The face that touches the work in a small air press. It pushes down on an open, tin-plated steel tuner, whose two inner walls are 1 mm thick, 70 mm long and stand 13 mm each side of the middle. They must go home without their edges or plating being marked. Force is 620 N, once every 10 s.

The pad fixes under a platen 50 mm wide along the track and 104 mm across it. Measured from the platen's centre, there are M4 threads, 10 mm deep, at 17 mm each side along the track. Two screws at 42 mm each side across the track have 8.5 mm heads and must stay within reach of a key. We build two presses a year and expect to replace this piece when it wears.

Tin plating rules out a metal face. Acetal is softer than the walls, slides without sticking and holds its shape. At two a year it is milled from plate.

The pad is 50 × 50 mm. That covers both walls over 50 mm of their length and stops well short of the platen's outer screws, so a key still reaches them. The corners are rounded to 4 mm.

Pressure is set by the walls' edges, not by the pad's area. Two walls 1 mm thick, less about 7.5 mm of each one's length at the screws, give about 85 mm²: 620 / 85 = 7 MPa. Acetal stands several times that, so the edges leave little trace.

A thickness of 8 mm gives depth for two countersunk M4 screws, whose heads must not stand out of the face. Even flush heads would bear on the walls: a head 9 mm across reaches in to 17 − 4.5 = 12.5 mm from the middle, and each wall stands from 12.5 to 13.5 mm. Steel there would mark the tin. So the countersinks go 1 mm deeper, which makes them 11 mm across at the face and puts the heads 1 mm under it. An M4 × 16 screw then enters the platen by 9 mm, within its 10 mm of thread. The heads need checking whenever the pad is worn, and the pad must be changed before they come level with its face. With a side plate of the press off, undoing those two screws changes the pad.

The part in CadQuery (millimetres):

```python
"""Press pad. The origin lies in the middle of the face that touches the work; x runs along the track, and z up to the platen."""

import cadquery as cq

CLEAR = {3: 3.4, 4: 4.5, 5: 5.5, 6: 6.6, 8: 9}

PAD = (50, 50, 8)
PAD_SCREWS = [(-17, 0), (17, 0)]
HEAD_UNDER = 1  # the steel heads lie this far under the face, clear of the work's walls
FLUSH_SINK = round(2.24 * 4, 2)  # an ISO 10642 head
PAD_SINK = FLUSH_SINK + 2 * HEAD_UNDER  # a 90 degree countersink widens by twice its added depth

face = (
    cq.Workplane("XY")
    .box(*PAD, centered=(True, True, False))
    .edges("|Z")
    .fillet(4)
    .faces("<Z")
    .workplane(origin=(0, 0, 0))
    .pushPoints(PAD_SCREWS)
    .cskHole(CLEAR[4], PAD_SINK, 90)
)

result = face
```
